A floor jack's left rear caster needs a support welded to the side of its frame. Measure x forward, y from the jack's middle and z from the floor.

The frame's outer face is at y = 78 and is flat here from z = 9 to 153. The caster's M12 stem stands at x = 60, y = 140. Its seat, 40 mm across, must be at z = 82, with room above for a nut. Below, the turning caster sweeps a radius of 27 mm at z = 68, 41 mm at z = 50 and 49 mm at z = 29. On the frame, a bolt with a 27.4 mm washer sits at x = 20, z = 131, and M12 bolt heads at (76, 24) and (79, 61).

The caster's wheel trails 18 mm behind its stem and can turn any way. The caster pushes up with 5.2 kN at full lift and rolls over rough, wet concrete. We need 4,000 a year.

With its wheel turned outward, the caster pushes 62 + 18 = 80 mm out from the frame: 5.2 kN × 80 mm = 416 Nm at the weld. A flat 5 mm shelf, 109.5 mm wide there, would see 416,000 / (109.5 × 5² / 6) = 912 MPa. It needs depth, so both edges are bent: a gusset up at the rear and a skirt down at the front. With them the root sees roughly 95 MPa by plain bending, and some 130 MPa because the Z-shaped section also bends sideways; S355 yields at 355 MPa.

One laser-cut blank of 5 mm S355 gives all three surfaces with two straight bends of 7.5 mm inside radius. It welds readily to the frame and is powder coated.

The gusset ends at z = 114 beside the frame, under the bolt's washer. The skirt is deepest at the frame, where the moment is greatest, and tapers to 2 mm of flat at its outer end, so the caster can swing beneath it. The shelf's rounded outer edge lies 27 mm beyond the stem, which passes through a 13 mm hole.

CAD program (CadQuery, mm):

```python
"""Left bracket; z = 0 is the shelf's underside, 82 mm above the floor."""

from math import dist
import cadquery as cq

PLATE_T = 6
PLATE_Y = 72
OUTER_Y = PLATE_Y + PLATE_T
BRACKET_T = 5
BRACKET_BEND = 7.5
SHELF_Y = 167
GUSSET, GUSSET_H = ((15.5, -OUTER_Y), (30.5, -156)), (19.5, 2)  # bend line in plan, and the flat's height at its ends
SKIRT, SKIRT_H = ((125, -OUTER_Y), (72, -160)), (34.5, 2)
CASTER = (60, 140)


def make_shelf():
    return (
        cq.Workplane("XY")
        .moveTo(*GUSSET[1])
        .lineTo(*GUSSET[0])
        .lineTo(*SKIRT[0])
        .lineTo(*SKIRT[1])
        .threePointArc((CASTER[0] - 8, -SHELF_Y), GUSSET[1])
        .close()
        .moveTo(CASTER[0], -CASTER[1])
        .circle(6.5)
        .extrude(BRACKET_T)
    )


def wing(line, heights):
    """A bracket's bend line: its direction, the way out from the shelf, and the flat beyond the bend, which reaches the side plate."""
    along = (cq.Vector(*line[1]) - cq.Vector(*line[0])).normalized()
    out = cq.Vector(-along.y, along.x) * (1 if line is SKIRT else -1)
    length, reach = dist(*line), BRACKET_BEND * out.y / along.y
    return along, out, [(-reach, 0), (length, 0), (length, heights[1]), (-reach, heights[0])]


def make_right_bracket():
    bracket = make_shelf()
    for line, heights, way in ((GUSSET, GUSSET_H, 1), (SKIRT, SKIRT_H, -1)):
        along, out, flat = wing(line, heights)
        up = cq.Vector(0, 0, way)
        centre = cq.Vector(*line[0], BRACKET_T / 2) + up * (BRACKET_BEND + BRACKET_T / 2)
        plane = cq.Plane(origin=centre, xDir=along, normal=out)
        bend = (
            cq.Workplane(plane)
            .moveTo(0, -BRACKET_BEND - BRACKET_T)
            .rect(dist(*line), BRACKET_T, centered=False)
            .revolve(90, (1, 0, 0), (0, 0, 0))
        )
        side = (
            cq.Workplane(plane)
            .workplane(offset=BRACKET_BEND)
            .polyline(flat)
            .close()
            .extrude(BRACKET_T)
        )
        bracket = bracket.union(bend).union(side)
    return bracket


result = make_right_bracket().mirror("XZ")
```
